- Two of these close round a drone's arm, one from above and one from below, and hold the motor's mounting on it.
- Datum: the tube's axis at the middle of the clamp; x along the tube, z toward the plate that the half carries.
- Tube: 16 mm outside, 1 mm wall, with a 2.1 mm hole at x = 0 facing the half. The hole sets the motor level.
- Plate: its inner face is at z = 11.5 mm. M2.5 screws run through plate and clamp at y = ±10.75 mm.
- The motor lies toward −x. Heads of its own screws, up to 6 mm across, may reach x = −2 mm just under the plate.
- A neighbouring folded arm limits the width to y = ±14 mm.
- Share of the thrust: about 7 N.
- 48,000 a year, outdoors.

At 48,000 a year this must be one small moulding that works above and below the tube and at either end of the mounting. PA6-GF30 is stiff enough to keep its grip under the screws.

The half is a block 6 mm long and 27 mm wide with an 8 mm radius saddle. It stops 0.25 mm short of the tube's centre line, so a pair keeps a 0.5 mm gap and the screws squeeze the tube instead of closing the halves on each other.

A 2 mm peg stands 0.8 mm out of the saddle. It drops into the tube's hole, fixes both place and angle, and doesn't reach through the 1 mm wall. Friction then does the holding.

The screw holes taper from 2.9 to 2.7 mm to release from their core pins. Two small pockets, 2.5 mm deep, lighten the thick top. A round relief 1 mm deep in the inner face makes room for a motor screw's head.

The part in CadQuery (millimetres):

```python
"""Clamp half. The tube lies along X, the motor toward -X; the plate bears on the top."""

import math
import cadquery as cq

ROUTED_R = 0.8                          # the block's upright corners
M25_CLEAR = 2.7
EDGE_BREAK = 0.3
PEG_D = 2
PEG_H = 0.8
TUBE_D = 16
LEAD_IN = 0.5
DRAFT = 1
CORE_TAPER = math.tan(math.radians(DRAFT))
BOX_W = 27
BOX_H = 23
CLAMP_T, CLAMP_GAP, CLAMP_HOLE_MOUTH = 6, 0.5, 2.9
BOX_SCREW_PITCH = 21.5
CLAMP_CORE = (2.4, 3, 2.5, 6.6)         # length, width, depth and offset of the core-outs
HEAD_RELIEF_D, HEAD_RELIEF = 6, 1       # in a clamp's inner face, for the head of a motor screw


def peg():
    """A locating peg that stands on z = 0, with its lead-in."""
    return (
        cq.Workplane("XY")
        .cylinder(2 * PEG_H, PEG_D / 2)
        .faces(">Z").edges().chamfer(EDGE_BREAK)
    )


def clamp_block():
    outline = cq.Sketch().rect(CLAMP_T, BOX_W).vertices().fillet(ROUTED_R)
    return (
        cq.Workplane("XY", origin=(0, 0, CLAMP_GAP / 2))
        .placeSketch(outline)
        .extrude((BOX_H - CLAMP_GAP) / 2, taper=DRAFT / 2)
    )


length, width, depth, offset = CLAMP_CORE

tube = cq.Workplane("YZ").circle(TUBE_D / 2).extrude(CLAMP_T / 2, both=True)
screw_holes = (
    cq.Workplane("XY")
    .rarray(1, BOX_SCREW_PITCH, 1, 2)
    .eachpoint(cq.Solid.makeCone(CLAMP_HOLE_MOUTH / 2, M25_CLEAR / 2, BOX_H / 2))
)
core_outs = (
    cq.Workplane("XY", origin=(0, 0, BOX_H / 2))
    .rarray(1, 2 * offset, 1, 2)
    .rect(width, length)
    .extrude(-depth)
    .edges("|Z").fillet(LEAD_IN)
)
head_relief = cq.Workplane(
    obj=cq.Solid.makeCone(
        HEAD_RELIEF_D / 2 - BOX_H / 2 * CORE_TAPER, HEAD_RELIEF_D / 2, BOX_H / 2
    )
).translate((HEAD_RELIEF - (CLAMP_T + HEAD_RELIEF_D) / 2, 0, 0))

result = (
    clamp_block()
    .cut(tube)
    .union(peg().rotate((0, 0, 0), (1, 0, 0), 180).translate((0, 0, TUBE_D / 2)))
    .cut(screw_holes)
    .cut(core_outs)
    .cut(head_relief)
)
```
